Under a ceiling lift hangs a tray that joins its scissors, straps and projector bracket. From the centre of its underside: the scissors' 8 mm pins lie 13 mm up, one at x = 0 and others sliding between x = ±125 and ±182, with heads at least 167.4 mm from the middle. A beam on the tray carries the projector's 245 N from two M5 screws at (±10, 0) to strap anchors with M5 screws at (±13, ±104). Lugs below, at (±203, ±130 and ±148), carry a ceiling panel of a few kilograms. Projector leads with IEC and VGA plugs pass down near (62, 95) and are tied near (-86, -24). The tray must be earthed and pass a 480 mm square opening. Make 1,000 a year.

The beam takes the projector's load across to the straps, so the tray itself only has to locate everything and stay flat. I use 2 mm S235, laser cut, bent and powder coated, with the earth point masked.

The sides fold up 25 mm as rails, 334 mm apart outside, just inside the pin heads. Their slots are 8.4 mm wide, which leaves the pins free after coating. End flanges at x = ±204 stiffen the other two edges. The corners run on flat to x = ±222, so the lugs' screws have sheet to hold them; their 6.4 mm holes take pressed-in M5 nuts.

The screws for beam and bracket pass through 5.5 mm holes, clamping the tray between the two. A 45 mm hole with a grommet lets the plugs through, and two 9 mm holes, 15 mm apart, take a cable tie.

CAD program (CadQuery, mm):

```python
"""Tray."""

import cadquery as cq

SHEET = 2
CLEAR = {3: 3.4, 4: 4.5, 5: 5.5, 6: 6.6, 8: 9}  # clearance holes
CLINCH = {4: (5.4, 7.9, 2), 5: (6.4, 8.7, 2), 6: (8.7, 11, 4)}  # self-clinching nuts: hole, body, height
SIDES = (-1, 1)
CORNERS = [(i, j) for i in SIDES for j in SIDES]
PIN_D = 8
RUN_HOLE = 8.4
SPAN_MIN = 125  # the slider pins at the inner ends of their slots
PAN_X, PAN_Y, RAIL_H, PIVOT_H, SLOT_X = 222, 167, 25, 13, 182
END_X, END_Y = 204, 118
STRAP_Y = 104
TRAY_EARTH = (-115, -45)
ANCHOR_HOLES = 26
SPARE_AT, TIE_AT, TIE_PITCH, TIE_HOLE = (42, 55), (-86, -24), 15, 9
GROMMET_AT, GROMMET_D = (62, 95), 45  # passes HDMI, VGA and IEC plugs
LUG_X = 203
LUG_YS = (130, 148)
BRACKET_HOLES = 20


def channel(plane, width, height):
    """The section of a U of 2 mm sheet, by its outside sizes."""
    w = width / 2
    inner, outer = SHEET, 2 * SHEET  # bend radii
    return (
        cq.Workplane(plane)
        .moveTo(-w, height)
        .lineTo(-w, outer)
        .tangentArcPoint((outer, -outer))
        .lineTo(w - outer, 0)
        .tangentArcPoint((outer, outer))
        .lineTo(w, height)
        .lineTo(w - SHEET, height)
        .lineTo(w - SHEET, outer)
        .tangentArcPoint((-inner, -inner))
        .lineTo(-w + outer, SHEET)
        .tangentArcPoint((-inner, inner))
        .lineTo(-w + SHEET, height)
        .close()
    )


def make_pan():
    """The folded sheet without the holes in its floor: two slotted rails, two end flanges and four flat corners."""
    rails = channel("YZ", 2 * PAN_Y, RAIL_H).extrude(PAN_X, both=True)
    notches = (
        cq.Workplane("XY")
        .pushPoints([(i * PAN_X, 0) for i in SIDES])
        .rect(2 * (PAN_X - END_X + 3 * SHEET), 2 * (END_Y + SHEET))
        .extrude(SHEET)
        .edges("|Z")
        .fillet(0.9)
    )
    ends = channel("XZ", 2 * END_X, RAIL_H).extrude(END_Y, both=True)
    pivots = cq.Workplane("XZ").center(0, PIVOT_H).circle(RUN_HOLE / 2).extrude(PAN_Y, both=True)
    slots = (
        cq.Workplane("XZ")
        .pushPoints([(i * (SPAN_MIN + SLOT_X) / 2, PIVOT_H) for i in SIDES])
        .slot2D(SLOT_X - SPAN_MIN + PIN_D, RUN_HOLE)
        .extrude(PAN_Y, both=True)
    )
    return rails.cut(notches).union(ends).cut(pivots).cut(slots)


LUG_SCREWS = [(i * LUG_X, j * y) for i, j in CORNERS for y in LUG_YS]
ANCHOR_SCREWS = [(i * ANCHOR_HOLES / 2, j * STRAP_Y) for j in SIDES for i in SIDES]
BRACKET_SCREWS = [(i * BRACKET_HOLES / 2, 0) for i in SIDES]

tray = make_pan()
spare = [(i * SPARE_AT[0], j * SPARE_AT[1]) for i, j in CORNERS]
tie = [(TIE_AT[0], TIE_AT[1] + j * TIE_PITCH / 2) for j in SIDES]
for points, d in (
    (LUG_SCREWS, CLINCH[5][0]),
    (ANCHOR_SCREWS + BRACKET_SCREWS + spare, CLEAR[5]),
    (tie, TIE_HOLE),
    ([GROMMET_AT], GROMMET_D),
    ([TRAY_EARTH], 4),
):
    tray = tray.cut(cq.Workplane("XY").pushPoints(points).circle(d / 2).extrude(SHEET))

result = tray
```
